At the tip of each arm of a drone, this part joins a thin-walled carbon tube to the flat plate that carries the motor.

Distances along the arm are from the rotor's axis, heights from the tube's. The tube is 45 mm outside and 41 mm inside, and ends 67 mm inboard of the rotor. A horizontal 5.3 mm hole crosses it at 88 mm. The plate's underside is 26 mm up. It has four 5.5 mm holes centred at 88 mm, 28 mm apart along the arm and 50 mm across. The plate is 65 mm wide here and ends at 112 mm. A cover fills the space from 63.5 mm outward.

Two 7 mm leads and one of 4 mm leave the tube's end toward the rotor.

The rotor pulls or pushes 324 N along its axis and twists with 14.7 N·m. It must not slip or turn on the tube. The yearly number is 1,200.

Thrust acts 88 mm from the clamp's centre, so it bends the joint with 324 × 0.088 = 28.5 N·m. Over a 28 mm pitch that is about 510 N on each of two screws, plus a quarter of the thrust. M5 threads 10 mm deep in 6061-T6 carry it.

I mill the clamp from a block, 48 mm long and 61 mm wide, with a flat top for the plate. The bore is 45.1 mm, so the tube slides in. A 2 mm slit below and two pinch screws close it all round, which is kinder to thin carbon than a set screw.

Friction alone shouldn't locate a rotor, so short screws from both sides enter the tube's cross hole. They stop within the wall and leave the leads free. A 3 mm lip stops the tube's end and has a 39 mm opening for the leads.

The belly is rounded under the tube, with 7 mm of wall beside the pinch screws' lug and up to 8.6 mm at the flanks. Spot faces give the pinch screws' heads a flat seat and a way in, and leave 4.5 mm of wall there.

CAD program (CadQuery, mm):

```python
"""Tube clamp."""

import cadquery as cq

PITCH = {3: 0.5, 4: 0.7, 5: 0.8, 6: 1.0, 8: 1.25}
CLEAR = {3: 3.4, 4: 4.5, 5: 5.5, 6: 6.6}
LEAD_IN = 0.5
TUBE_D = 45
WEB_R = 7
CLAMP_FROM, CLAMP_L, CLAMP_W, CLAMP_WALL, CLAMP_LIP, CLAMP_WAY = -112, 48, 61, 4.5, 3, 39
CLAMP_LUG, CLAMP_SLIT, PINCH_Z, PINCH_PITCH, SPOT_FACE = (22, 35), 2, -29.5, 26, 9.525
CLAMP_X = CLAMP_FROM + CLAMP_L / 2
CLAMP_SCREWS, CLAMP_THREAD, CLAMP_BORE = (28, 50), 10, TUBE_D + 0.1
PLATE_Z = 26


def grid(pitch, centre=(0, 0)):
    return [(centre[0] + i * pitch[0] / 2, centre[1] + j * pitch[1] / 2) for i in (-1, 1) for j in (-1, 1)]


def tapped(d, depth):
    """A blind tapped hole down from z = 0, drilled three pitches deeper."""
    core, end = (d - PITCH[d]) / 2, depth + 3 * PITCH[d]
    return (
        cq.Workplane("XZ")
        .polyline([(0, 0), (d / 2, 0), (d / 2, -depth), (core, -depth), (core, -end), (0, -end - 0.36 * core)])
        .close()
        .revolve(360, (0, 0, 0), (0, 1, 0))
    )


def bore(d, start, end, lead=LEAD_IN):
    """A bore along x with a lead-in at its mouth, which is at start."""
    return (
        cq.Workplane("XY")
        .polyline([(start, 0), (start, d / 2 + lead), (start + lead, d / 2), (end, d / 2), (end, 0)])
        .close()
        .revolve(360, (0, 0, 0), (1, 0, 0))
    )


CLAMP_SCREW_PLACES = grid(CLAMP_SCREWS, (CLAMP_X, 0))
PINCH_X = (CLAMP_X - PINCH_PITCH / 2, CLAMP_X + PINCH_PITCH / 2)
PINCH_PLACES = [(x, PINCH_Z) for x in PINCH_X]

half, lug, belly = CLAMP_W / 2, CLAMP_LUG[0] / 2, -TUBE_D / 2 - CLAMP_WALL

# The body and its lug, with a web radius where they meet
body = (
    cq.Workplane("YZ", origin=(CLAMP_FROM, 0, 0))
    .polyline([(-half, PLATE_Z), (-half, belly), (half, belly), (half, PLATE_Z)])
    .close()
    .extrude(CLAMP_L)
    .edges("|X and <Z")
    .fillet(24)
)
lug_block = (
    cq.Workplane("YZ", origin=(CLAMP_FROM, 0, 0))
    .polyline([(-lug, 0), (-lug, -CLAMP_LUG[1]), (lug, -CLAMP_LUG[1]), (lug, 0)])
    .close()
    .extrude(CLAMP_L)
    .edges("|X and <Z")
    .fillet(2)
)
part = (
    body.union(lug_block)
    .edges("|X")
    .edges(cq.selectors.BoxSelector(
        (CLAMP_FROM, -lug - 1, belly - 1), (CLAMP_FROM + CLAMP_L, lug + 1, belly + 1)
    ))
    .fillet(WEB_R)
)

# The tube's bore, the way through its lip, and the slit
part = part.cut(bore(CLAMP_BORE, CLAMP_FROM, CLAMP_FROM + CLAMP_L - CLAMP_LIP))
part = part.cut(
    cq.Workplane("YZ", origin=(CLAMP_FROM - 1, 0, 0)).circle(CLAMP_WAY / 2).extrude(CLAMP_L + 2)
)
part = part.cut(
    cq.Workplane("XY")
    .box(CLAMP_L, CLAMP_SLIT, CLAMP_LUG[1])
    .translate((CLAMP_X, 0, -CLAMP_LUG[1] / 2))
)

# The screws to the plate
for x, y in CLAMP_SCREW_PLACES:
    part = part.cut(tapped(5, CLAMP_THREAD).translate((x, y, PLATE_Z)))

# The pinch screws: spot faces, clearance on one side of the slit and thread on the other
part = part.cut(
    cq.Workplane("XZ", origin=(0, -lug, 0)).pushPoints(PINCH_PLACES).circle(SPOT_FACE / 2).extrude(half)
)
for side, pinch in ((-1, CLEAR[5]), (1, 5)):
    part = part.cut(
        cq.Workplane("XZ").pushPoints(PINCH_PLACES).circle(pinch / 2).extrude(-side * 2 * lug)
    )

# The cross hole
part = part.cut(cq.Workplane("XZ").center(CLAMP_X, 0).circle(5 / 2).extrude(CLAMP_W, both=True))

result = part
```
